- Holds a motor's cable where it leaves the housing, so that a tug never reaches the soldered leads.
- Datum: the flat the housing's outlet is screwed to, on the cable's axis.
- Cable: a round sheath, 7 mm across, leaving upward.
- Outlet: a round pocket, 11.6 mm across at the datum and 10.2 mm at 8.6 mm up, where it ends in a hole for the cable. It is screwed down over the grip.
- Below the datum is a 7 mm wide opening for the leads.
- Load: a 50 N tug along the cable.
- Indoors, with traces of grease.
- 6,000 a year.

A tug pulls the sheath upward, toward the pocket's narrow end. A rubber piece that fills the pocket is dragged the same way and wedges tighter, so it needs no clamp or screw of its own.

The outside therefore follows the pocket, from 11.6 to 10.2 mm over 8.6 mm. The bore is 6.4 mm, so it is stretched over the 7 mm sheath and squeezes it by 0.3 mm a side from the start. The rubber is at least 1.9 mm thick at the narrow end. The base is wider than the 7 mm opening, so the grip cannot drop through.

NBR stands the grease. The cone leaves a simple shut mould that parts on its wide end, with no undercut. How well it holds 50 N depends on the sheath's surface and has to be tested.

The part in CadQuery (millimetres):

```python
"""Cable grip."""

import cadquery as cq

CABLE_D = 7
GRIP_D, GRIP_TOP_D, GRIP_H, GRIP_BORE = 11.6, 10.2, 8.6, CABLE_D - 0.6  # rubber cone that grips the sheath

result = (
    cq.Workplane("XZ")
    .polyline(
        [
            (GRIP_BORE / 2, 0),
            (GRIP_D / 2, 0),
            (GRIP_TOP_D / 2, GRIP_H),
            (GRIP_BORE / 2, GRIP_H),
        ]
    )
    .close()
    .revolve(360, (0, 0, 0), (0, 1, 0))
)
```
